- Carries leak oil from a lift cylinder's gland down the mast of a warehouse truck, at 2 bar or less.
- Datum: the upper fitting's port, which opens upward.
- The lower fitting also opens upward. It lies 850 below and 110 to the rear, in the same upright plane.
- Both fittings take a 16 mm pipe with a cutting ring and union nut, so they need straight ends.
- The cylinder's barrel is 70 in diameter; its axis is 135 to the rear and 41 to the side of that plane.
- Two strap clips, 35 above and 390 below the datum, tie the pipe to the barrel. They hold it 61 from the barrel's axis.
- Hydraulic oil inside, dry hall outside. 20 a year.

Both ports face up, so the pipe must rise first and then turn down. It goes up 93 mm, 90 to the rear and down 528. There it lies 61 mm from the barrel's axis, as the clips want. A jog of 20 mm over a height of 55 brings it in line with the lower fitting, and 360 mm of straight pipe ends there.

All of it lies in one plane: two bends of 90° and two of 20°, all with a 32 mm radius, twice the pipe's diameter. One bending tool does the lot. The upper end keeps 61 mm of straight pipe for ring and nut.

The pipe is mild steel precision tube, 16 x 1.5 mm. A 5/8 inch pipe (15.875 mm) would be 0.125 mm too thin for the 16 mm cutting rings, which want their pipe within about 0.1 mm; they might bite badly and let oil out. At 2 bar the wall sees about 1 MPa, so pressure doesn't size it; the wall is there for the cutting rings to bite into.

The part in build123d (millimetres):

```python
"""Leak pipe."""

from functools import cache
from build123d import *

CUT = Mode.SUBTRACT
PIPE_X = (-1580, -1490, -1470)
PIPE_Z = (3050, 3143, 2615, 2560, 2200)


def pipe_section(path, d, wall):
    with BuildSketch(Plane(path @ 0, z_dir=path % 0)) as s:
        Circle(d / 2)
        Circle(d / 2 - wall, mode=CUT)
    return s.sketch


LEAK_PIPE = [(x - PIPE_X[0], 0, z - PIPE_Z[0]) for x, z in zip((PIPE_X[0], PIPE_X[0], PIPE_X[1], PIPE_X[1], PIPE_X[2], PIPE_X[2]), (PIPE_Z[0], PIPE_Z[1], *PIPE_Z[1:]))]


@cache
def make_pipe(points, d, wall, radius):
    with BuildPart() as p:
        with BuildLine() as way:
            FilletPolyline(*points, radius=radius)
        sweep(pipe_section(way.wire(), d, wall), way.wire())
    return p.part


result = make_pipe(tuple(LEAK_PIPE), 16, 1.5, 32)  # the diameter suits 16 mm cutting rings
```
